Each suction cup of a bag opener needs a hollow stem that holds it at the right height and passes the vacuum from its tube.

Distances count from the film side of the bracket, a 2 mm sheet with an open slot 12.4 mm wide.

- In front: the cup's seat at 18 mm. The cup has an M5 male thread, 4.5 mm long, and is unscrewed by hand for cleaning.
- Behind: a thin nut, 6 mm thick, clamps the stem to the sheet. Then comes a tube elbow with an M5 male thread, 4 mm long. Its outlet axis is 12 mm beyond its seat, and its 4 mm tube must pass through a gap that lies 22 to 28 mm behind the datum.
- The passage must not throttle a tube of 2.5 mm bore.
- Loads: 11 N pull from the cup, 62 N push when the cup rows press together.
- The stem must be held by a spanner while the nut is tightened.
- Wiped daily, no rust.
- Quantity: 320 a year.

I start from 17 mm hexagon bar, because the stem needs spanner flats and a shoulder wider than the bracket's slot. The flats overlap the slot by 2.3 mm at each side; 14 mm bar would leave 0.8 mm. The hexagon is 18 mm long and puts the cup at its height, and the 62 N push goes through its shoulder straight into the sheet.

The stud ends 13 mm behind the shoulder. With the elbow's 12 mm, the tube's axis lies at 25 mm, in the middle of its gap. The thread is M12 × 1: its fine pitch leaves about 2.9 mm of wall round the M5 thread inside. A neck of 10.5 mm, as long as the sheet is thick, lets the thread run out before the shoulder.

One 4.2 mm hole runs right through. It is the tapping size for M5, so the same drilling serves both ends, and it is wider than the tube's bore. Each end is tapped 7 mm deep, more than either fitting needs.

C360 brass turns and taps easily and doesn't rust. Nickel plating gives it a surface that wipes clean.

CAD program (build123d, mm):

```python
"""Cup stem."""

from typing import NamedTuple
from build123d import *

class Port(NamedTuple):
    d: float
    pitch: float
    depth: float


CORE = {3: 2.5, 4: 3.3, 5: 4.2, 6: 5, 8: 6.8, 10: 8.5, 14: 12}
M5_PORT = Port(5, 0.8, 4)
SHEET = 2
STEM_HEX = 17
STEM_LENGTH = 18
STEM_THREAD = 12
STEM_STUD = 13
STEM_RELIEF = 10.5
STEM_CHAMFER = 0.7
STEM_TAPPED = 7


def disc(d, z0, z1, mode=Mode.ADD):
    with Locations((0, 0, (z0 + z1) / 2)):
        Cylinder(d / 2, abs(z1 - z0), mode=mode)


def hexagon(flats, z0, z1, mode=Mode.ADD):
    with BuildSketch(Plane.XY.offset(z0)) as outline:
        RegularPolygon(flats / 2, 6, major_radius=False)
    extrude(outline.sketch, amount=z1 - z0, mode=mode)


with BuildPart() as stem:
    hexagon(STEM_HEX, -STEM_LENGTH, 0)
    disc(STEM_RELIEF, 0, SHEET)
    disc(STEM_THREAD, SHEET, STEM_STUD)  # M12 x 1
    chamfer(stem.edges().group_by(Axis.Z)[-1], STEM_CHAMFER)
    Hole(CORE[5] / 2)
    disc(M5_PORT.d, -STEM_LENGTH, STEM_TAPPED - STEM_LENGTH, Mode.SUBTRACT)
    disc(M5_PORT.d, STEM_STUD - STEM_TAPPED, STEM_STUD, Mode.SUBTRACT)

result = stem.part
```
